- Job: switches a rock hammer's drive chamber between return and supply, about 390 times a minute.
- It slides in a 50 mm bore with a 118 degree conical floor. Levels are in mm from its lower rest.
- Ring chambers in the bore: return 60 to 80, drive 92 to 124, supply 136 to 182.
- Down: drive joins return. Up, 36 mm higher: drive joins supply.
- Signal oil enters through a 28 mm hole in the floor: 170 bar to send it up, vented to let it down.
- Supply pressure is always there, and has to bring it back.
- Above, a fixed cap has a 36 mm bore from level 188, vented, with its floor at 236.
- The block beneath is tempered steel, softer than a hardened spool.
- Yearly need: 40.

Supply pressure is always there, so it returns the spool and no spring is needed. A 36 mm stem above the 50 mm land leaves a ring of 946 mm², which pushes down with 16 kN at 170 bar. The signal works on the foot: 1,130 mm² while it is seated, enough to lift off, and the full 1,960 mm² after that.

The lands follow the chambers. The lower one ends at 62 and the upper runs from 118 to 144, with a 30 mm neck between for the flow. Raised by 36 mm, the lower land shuts off return over 12 mm of bore. The stem ends at 200, so it meets the cap's floor at exactly that stroke.

The foot lands on a cone 5 mm wide that matches the bore's floor, because a sharp edge would beat its way into the softer block. The spool is turned in 16MnCr5, case hardened, and ground 0.04 mm under the bore. Shallow grooves in the lands keep it centred in the oil.

CAD program (FreeCAD, mm):

```python
"""Valve spool."""

from math import radians, tan

import FreeCAD as App
import Part
from FreeCAD import Vector

DRILL_POINT = tan(radians(31))  # a 118 degree point's length per mm of radius

BALANCING_GROOVE, BALANCING_PITCH = (1, 3), 16  # rings in the lands that even out the pressure round them
SPOOL_D = 50
SPOOL_STEM = 36
SPOOL_STEPS = (62, 118, 144, 200)  # lower land, neck, upper land, stem
SPOOL_SEAT = 5  # the width of the cone on the spool's foot, with which it lands on the 118 degree floor of its bore
SPOOL_PLAY = 0.04


def make_round(*nodes):
    points = [Vector(x, 0, z) for x, z in nodes]
    face = Part.Face(Part.makePolygon(points + points[:1]))
    return face.revolve(Vector(0, 0, 0), Vector(0, 0, 1), 360)


def groove(r, deep, z, width):
    return [(r, z), (r + deep, z), (r + deep, z + width), (r, z + width)]


def land(r, start, end):
    """A land with its balancing grooves."""
    (deep, wide), count = BALANCING_GROOVE, max(1, (end - start) // BALANCING_PITCH - 1)
    levels = [(start + end - wide) / 2 + (k - (count - 1) / 2) * BALANCING_PITCH for k in range(count)]
    return [(r, start), *(p for z in levels for p in groove(r, -deep, z, wide)), (r, end)]


foot, neck, shoulder, top = SPOOL_STEPS
r, stem = (SPOOL_D - SPOOL_PLAY) / 2, (SPOOL_STEM - SPOOL_PLAY) / 2
tip = -SPOOL_SEAT * DRILL_POINT

result = make_round((0, tip), (r - 1 - SPOOL_SEAT, tip), (r - 1, 0), *land(r, 1, foot), (15, foot), (15, neck), *land(r, neck, shoulder), (stem, shoulder), (stem, top - 1), (stem - 1, top), (0, top))
Part.show(result)
```
